- Fixed half of the hinge on which a folding spray arm swings.
- Datum: where the upright hinge axis meets the spray bar's axis; x forward, y outboard, z up.
- Bar: 20 mm carbon tube from inboard, ending at y = -22.
- Arm's lug: 8 mm thick, centred on z = 0, radius 15, clamped from above by a knob with an M6 x 20 stud on the hinge axis, over a 2 mm washer. It turns 90 degrees, from aft to outboard.
- A 3 mm stop pin stands at y = 10.5 and passes up through the lug.
- Spread, the arm's flat web comes to rest 12 mm ahead of the bar's axis, from y = -25 inboard.
- Support: a 3 mm sheet bracket that leans 8 degrees inboard, with 3.4 mm holes at x = ±7, y = 36.3, z = -46.9 on its inner face.
- The arm weighs on the hinge with 1.4 N m at 2 g. Chemical mist. 400 a year.

Bar, lug and bracket all meet the piece in one side view, so I mill that profile from 6061 plate, 24 mm wide. The width also makes the stop: the front face lies 12 mm ahead of the bar's axis, just where the spread arm's web comes to rest.

The bar is bonded 22 mm deep in a 20.1 mm bore. Bonding needs no slit or clamp screw, so about 2 mm of wall is enough beside the bore and 3 mm above it. This bore is drilled in a third set-up. In chemical mist bare aluminium corrodes where it touches carbon, which lifts the bond. So the piece is anodised all over, about 0.01 mm thick, before bar and stop pin go in, and the glue covers the tube's cut end too. The layer takes 0.01 mm off the bore's diameter, which leaves the glue 0.045 mm all round.

The lug rests on a flat at z = -4. Below it the M6 thread is 14 mm deep. Washer and lug take 10 of the stud's 20 mm, so 10 mm engage, 1.7 times the diameter. That is enough in 6061 for a knob tightened by hand at every unfolding, and the stud never reaches the bottom. The stop pin is pressed 7 mm deep.

A leg runs down and outboard to a foot cut at 8 degrees, so that it lies flat on the bracket. Two M3 threads hold it.

The model, in build123d:

```python
"""Hinge base. Its origin is where the hinge's axis meets the bar's; y is outboard."""

import math
from build123d import *

LEG_X = 170
SPLAY = 8
SKID_Y = 220
SKID_Z = 10.6
RAIL_UP = 95
BAR_Z = 163
BAR_D = 20
HINGE_Y = 180
BRACKET_HOLES = [(-13, -6), (13, -6), (91, 10), (105, 10)]  # x and z of the bracket's screws, from a point on the landing gear's front leg; the last two hold this piece
Y = Vector(0, 1, 0)
Z = Vector(0, 0, 1)
UP = (Align.CENTER, Align.CENTER, Align.MIN)
THREAD = {2.5: 0.45, 3: 0.5, 4: 0.7, 5: 0.8, 6: 1}


def sin(a):
    return math.sin(math.radians(a))


def cos(a):
    return math.cos(math.radians(a))


def at(point, z=Z, x=None):
    """A place whose z runs along z."""
    return Location(Plane(Vector(point), x_dir=x, z_dir=z))


def outline(points):
    """A face in XY through corners (x, y) or (x, y, radius)."""
    if sum(a[0] * b[1] - b[0] * a[1] for a, b in zip(points, points[1:] + points[:1])) < 0:
        points = points[::-1]
    runs = []
    for a, b, c in zip(points[-1:] + points[:-1], points, points[1:] + points[:1]):
        p, r = Vector(*b[:2]), b[2] if len(b) > 2 else 0
        u, v = (Vector(*a[:2]) - p).normalized(), (Vector(*c[:2]) - p).normalized()
        half = u.get_angle(v) / 2
        t = r * cos(half) / sin(half)
        runs.append((p + u * t, p + (u + v).normalized() * (r / sin(half) - r) if r else None, p + v * t))
    edges = []
    for (a, m, b), (c, _, _) in zip(runs, runs[1:] + runs[:1]):
        edges += [Edge.make_three_point_arc(a, m, b)] if m is not None else []
        edges += [Edge.make_line(b, c)] if (c - b).length > 1e-6 else []
    return Face(Wire(edges))


def bore(point, along, d, depth, lead=0):
    """A plain hole from a point, with a lead-in chamfer if asked."""
    with Locations(at(point, along)):
        Cylinder(d / 2, depth, align=UP, mode=Mode.SUBTRACT)
        if lead:
            Cone(d / 2 + lead, d / 2, lead, align=UP, mode=Mode.SUBTRACT)


def tapped(point, along, d, depth):
    """A blind thread, and the core hole that runs on under it."""
    bore(point, along, d, depth)
    bore(point, along, d - THREAD[d], depth + 2 * THREAD[d])


def leg_place(x, s, up):
    """On the axis of a landing gear leg, which carries the bracket, so far above the skid: z up that leg, y outboard."""
    return Pos(x, s * SKID_Y, SKID_Z) * Rot(s * SPLAY, 0, 0) * Pos(0, 0, up) * Rot(0, 0, 90 - 90 * s)


LUG_T = 8
STOP_R = 10.5
HINGE_FOOT = [(leg_place(LEG_X, 1, RAIL_UP) * Pos(0, 11, up)).position - Vector(LEG_X, HINGE_Y, BAR_Z) for up in (3, BRACKET_HOLES[2][1], 18)]

low, screw, high = HINGE_FOOT
with BuildPart() as base:
    extrude(Plane.YZ * outline([(-44, 13, 2), (-19, 13, 2), (-19, -LUG_T / 2, 3.2), (15, -LUG_T / 2, 2), (16, -20, 6), (high.Y, high.Z, 1), (low.Y, low.Z, 1), (low.Y - 12, low.Z, 4), (-6, -22, 10), (-20, -13, 6), (-44, -13, 2)]), 12, both=True)
    bore((0, -44, 0), Y, BAR_D + 0.1, 22, 0.5)  # the carbon bar is bonded in after anodising
    tapped((0, 0, -LUG_T / 2), -Z, 6, 14)
    bore((0, STOP_R, -LUG_T / 2), -Z, 3, 7)
    for x in (-7, 7):
        tapped((x, screw.Y, screw.Z), (0, -cos(SPLAY), -sin(SPLAY)), 3, 7)

result = base.part
```
